- Top of the welded base tray under a briquetting press. It carries the feet of feeder and conveyor, and lets coolant fall to the tray's floor.
- Datum: press axis; x to the right, y to the rear.
- Tray walls, 12.7 mm thick, enclose x −2200 to 610 and y −620 to 840 over their outsides. Three ribs of the same thickness and height run from the front wall to the rear wall and bear the deck from below, at x −1533 to −1520, −463 to −450 and 450 to 463.
- The press's lower beam, 820 mm square on the axis, already stands on the tray floor. Its lower nuts are slipped in from front and rear, below deck level, and need room out to y ±553.
- Coolant drips off the beam, and off the feeder from x −1190 to −170 within y ±130.
- Feet of 260 x 100 mm, each with two M12 screws 220 apart along x, centre on (−1662, ±161), (−636, 640), (−1677, 332) and (−1677, 668). Load: up to 10 kN on each of the first two, 5 kN on the others.
- An M6 earth screw near (−1400, 470).
- The underside can't be reached later.
- 40 a year.

The deck has to be one flat frame around a beam that is already standing, so it is a single 12.7 mm plate of S235, laser-cut, welded to the walls and painted.

The opening is stepped. Around the beam it spans x ±450 and y ±590. That leaves 40 mm at the sides for coolant, and enough at front and rear for the nuts to go in. To the left it narrows to y ±430 and runs to x −1520, under the dripping feeder. It stops there because the feeder's feet begin at −1532.

In front of the beam a strip only 30 mm wide remains. It lies over the front wall and closes the frame there.

Nobody can hold a nut underneath, so the ten M12 holes and the M6 earth hole are tapped straight into the plate. At 12.7 mm it gives an M12 screw about one diameter of thread.

The part in FreeCAD (millimetres):

```python
"""Base deck."""

import FreeCAD as App
import Part
from FreeCAD import Vector

T13 = 12.7
T38 = 38.1


def pair(dx, dy, x=0, y=0):
    return [(x - dx / 2, y - dy / 2), (x + dx / 2, y + dy / 2)]


BASE_LEFT = -2200
BASE_RIGHT = 610
BASE_FRONT = -620
BASE_REAR = 840
BASE_L = BASE_RIGHT - BASE_LEFT
BASE_W = BASE_REAR - BASE_FRONT
WELL_LEFT, WELL_STEP, WELL_RIGHT, WELL_Y, WELL_WIDE = -1520, -450, 450, 430, 590
DECK_EARTH = (-1400, 470)
FOOT_HOLES = pair(220, 0)
CROSS_X = -636
CROSS_LEG_Y = 640
SIDE_Y = 180
LEG_X = -1662
POST = 63.5
CONVEYOR_Y = 500
CASING_W = 400
STAND_X = -1677

LEG_FEET = pair(0, 2 * SIDE_Y - T38, LEG_X)
STAND_FEET = pair(0, CASING_W - POST, STAND_X, CONVEYOR_Y)
DECK_SCREWS = [(x + dx, y) for x, y in [*LEG_FEET, (CROSS_X, CROSS_LEG_Y), *STAND_FEET] for dx, _ in FOOT_HOLES]

deck = Part.makeBox(BASE_L, BASE_W, T13, Vector(BASE_LEFT, BASE_FRONT, 0))
for left, half in ((WELL_LEFT, WELL_Y), (WELL_STEP, WELL_WIDE)):
    well = Part.makeBox(WELL_RIGHT - left, 2 * half, T13, Vector(left, -half, 0))
    deck = deck.cut(well)

screws = [Part.makeCylinder(12 / 2, T13, Vector(x, y, 0)) for x, y in DECK_SCREWS]
earth = Part.makeCylinder(6 / 2, T13, Vector(*DECK_EARTH, 0))

result = deck.cut([*screws, earth]).removeSplitter()
Part.show(result)
```
